Close an electronics tray in a knee prosthesis against rain, without screws to lose. Measure from the centre of the tray's rim, seen from the lid's side; "up" is along its length.

- Rim: 38 × 112 mm outside, 1.2 mm wide, 2.4 mm corners. The gasket on it is 1 mm thick and should be squeezed to 0.7 mm.
- Each side of the tray has three lugs, at -42, 0 and 42 mm, 4 mm wide and 0.7 mm proud, with undersides 5.5 mm below the rim.
- A circuit board lies 3.5 mm below the rim. Plugs are pushed into it from behind, so it needs backing at (13.5, 47), (12.5, 27) and (-12, 16.5), across and up.
- A cell 34 mm wide lies 0.8 mm below the rim in the lower half and must not rattle.
- A beeper at (4, 26.4) must be heard; a 9 mm watertight vent will be stuck over it.
- Flame-retardant. 6,000 a year.

Six loops moulded with the lid snap over the tray's lugs. Their eyes end 6.2 mm below the lid, which is the lug's 5.5 mm plus the squeezed gasket's 0.7 mm, so the catches set the squeeze. A loop as thick as the plate, 1.2 mm, that bends 0.6 mm to pass a lug would take 1.5 × 1.2 × 0.6 / 6.2² = 2.8% strain. That is too much for PC-ABS, which is usually allowed 2.5% for a single snap and 1.5% for repeated ones. So the lid is of flame-retardant polycarbonate (4% and 2.4%), and its loops are 1 mm thick: 1.5 × 1 × 0.6 / 6.2² = 2.3%, which lets the lid be opened for repairs. Sloped tips lead the loops on.

The plate is 1.2 mm thick. Under it a rim 1 mm wide and 1.4 mm deep fits inside the tray with 0.1 mm of play a side. It keeps the gasket in place and ends 0.1 mm above the cell's edges. That alone would not stop the rattle: the cell could rise by this 0.1 mm and slide 0.8 mm to either side, where its other edge slips from under the rim. So a pad of soft flame-retardant foam, 25 × 40 mm and 2 mm thick, is stuck under the plate over the middle of the cell, at (0, -28), where the gap is 0.8 + 0.7 = 1.5 mm. Squeezed by 0.5 mm, it presses the cell down with several newtons, many times the cell's weight, and friction keeps it from sliding.

Three posts of 1.6 mm reach 4.2 mm down to the board and take the push of the plugs. A 5 mm hole over the beeper leaves a 2 mm border for the vent's adhesive.

The model, in build123d, without the foam pad, which is a piece of its own:

```python
"""Carrier lid. x points out of the lid, y across and z up; the centre of the tray's rim is at (27.5, 0, 96)."""

import math
from build123d import *

SIDES = (1, -1)
DRAFT = 1
AHEAD = (1, 0, 0)
BACK = (-1, 0, 0)
BOARD_THICK = 1
CARRIER_X = (17.5, 27.5)
CARRIER_HALF = 19
CARRIER_Z = (40, 152)
CARRIER_WALL = 1.2
GASKET_GAP = 0.7
LID_X = CARRIER_X[1] + GASKET_GAP
CATCH_Z, CATCH_LUG, CATCH_LOOP = (54, 96, 138), (0.7, 4, 5.5), (1.1, 9, 8.7)  # the lid's loops snap over lugs of the tray: proud of its side, width, length
LOOP_THICK = 1  # thinner than the plate: 2.3% strain over a lug, for polycarbonate
MAIN_BOARD_X = 23
LID_POSTS, LID_POST_D = [(13.5, 143), (12.5, 123), (-12, 112.5)], 1.6  # they back the board where the plugs are pushed in
BUZZER_AT = (4, 122.4)
SOUND_HOLE = 5


def outline(corners):
    """A flat face through the corners, each rounded by its radius if it has one."""
    spots, runs = [Vector(*c[:2]) for c in corners], []
    for k, corner in enumerate(corners):
        here = spots[k]
        if len(corner) == 2:
            runs.append([here])
            continue
        back, on = (spots[k - 1] - here).normalized(), (spots[(k + 1) % len(spots)] - here).normalized()
        half = math.acos(back.dot(on)) / 2
        reach = corner[2] / math.tan(half)
        runs.append([here + back * reach, here + (back + on).normalized() * corner[2] * (1 / math.sin(half) - 1), here + on * reach])
    edges = []
    for run, following in zip(runs, runs[1:] + runs[:1]):
        if len(run) == 3:
            edges.append(Edge.make_three_point_arc(*run))
        if (following[0] - run[-1]).length > 1e-6:
            edges.append(Edge.make_line(run[-1], following[0]))
    face = Face(Wire(edges))
    return face if face.normal_at().Z > 0 else -face


def peg(at, along, d, length, draft=0):
    """A round bar from a point along a direction; with draft it narrows as it goes."""
    plane = Plane(at, z_dir=along)
    return Solid.make_cone(d / 2, d / 2 - length * math.tan(math.radians(draft)), length, plane) if draft else Solid.make_cylinder(d / 2, length, plane)


def cut(*tools):
    for tool in tools:
        add(tool, mode=Mode.SUBTRACT)


def hole(at, along, d, depth, lead=0):
    """Cuts a hole in the part being built, with a chamfer at its mouth."""
    cut(peg(at, along, d, depth))
    if lead:
        cut(peg(at, along, d + 2 * lead, lead, 45))


def slab(plane, width, height, radius, thick, draft=0):
    """A rounded rectangle about the plane's origin, drawn out along its z; with draft it narrows as it goes."""
    def rim(z):
        less = z * math.tan(math.radians(draft))
        corner = (radius - less,) if radius else ()
        return (plane.offset(z) * outline([(u * (width / 2 - less), v * (height / 2 - less), *corner) for u, v in ((1, 1), (-1, 1), (-1, -1), (1, -1))])).outer_wire()
    return Solid.make_loft([rim(0), rim(thick)], ruled=True) if draft else Solid.extrude(Face(rim(0)), plane.z_dir * thick)


def facing(x, y, z, way=1):
    """An upright plane that looks ahead (1) or back (-1), with its own x across."""
    return Plane((x, y, z), x_dir=(0, way, 0), z_dir=(way, 0, 0))


CARRIER_LONG = CARRIER_Z[1] - CARRIER_Z[0]
LID_UNDER, CATCHES = facing(LID_X, 0, sum(CARRIER_Z) / 2, -1), [(side, z) for z in CATCH_Z for side in SIDES]


def lid_windows():
    """The eyes of the lid's loops, which the mould reaches through the lid's ears, outside the gasket."""
    deep = CARRIER_WALL + GASKET_GAP + CATCH_LUG[2] + 0.02
    return [slab(facing(LID_X + CARRIER_WALL, side * (CARRIER_HALF + 1.5), z, -1), 3, CATCH_LUG[1] + 0.6, 0, deep, 0.55) for side, z in CATCHES]


inside, lip, (proud, wide, long) = 2 * CARRIER_WALL + 0.2, GASKET_GAP + 0.7, CATCH_LOOP
with BuildPart() as lid:
    add(slab(LID_UNDER.reverse(), 2 * CARRIER_HALF, CARRIER_LONG, 2.4, CARRIER_WALL, DRAFT))
    add(slab(LID_UNDER, 2 * CARRIER_HALF - inside, CARRIER_LONG - inside, 1.2, lip))  # locates tray and gasket, and ends 0.1 mm above the cell's edges; a foam pad stuck under the plate holds the cell
    cut(slab(LID_UNDER, 2 * CARRIER_HALF - inside - 2, CARRIER_LONG - inside - 2, 0.5, lip))
    for side, z in CATCHES:
        add(slab(facing(LID_X, side * CARRIER_HALF, z), 2 * proud, wide, 0, CARRIER_WALL, DRAFT))
        add(slab(facing(LID_X, side * (CARRIER_HALF + proud - LOOP_THICK / 2), z, -1), LOOP_THICK, wide, 0, long, 0.55))
        cut(slab(facing(LID_X - long, side * CARRIER_HALF, z), 2 * CATCH_LUG[0], 2 * wide, 0, 1.1, 30))  # lead-in
    cut(*lid_windows())
    for y, z in LID_POSTS:
        add(peg((LID_X, y, z), BACK, LID_POST_D, LID_X - MAIN_BOARD_X - BOARD_THICK, DRAFT))
    hole((LID_X, *BUZZER_AT), AHEAD, SOUND_HOLE, CARRIER_WALL)

result = lid.part
```
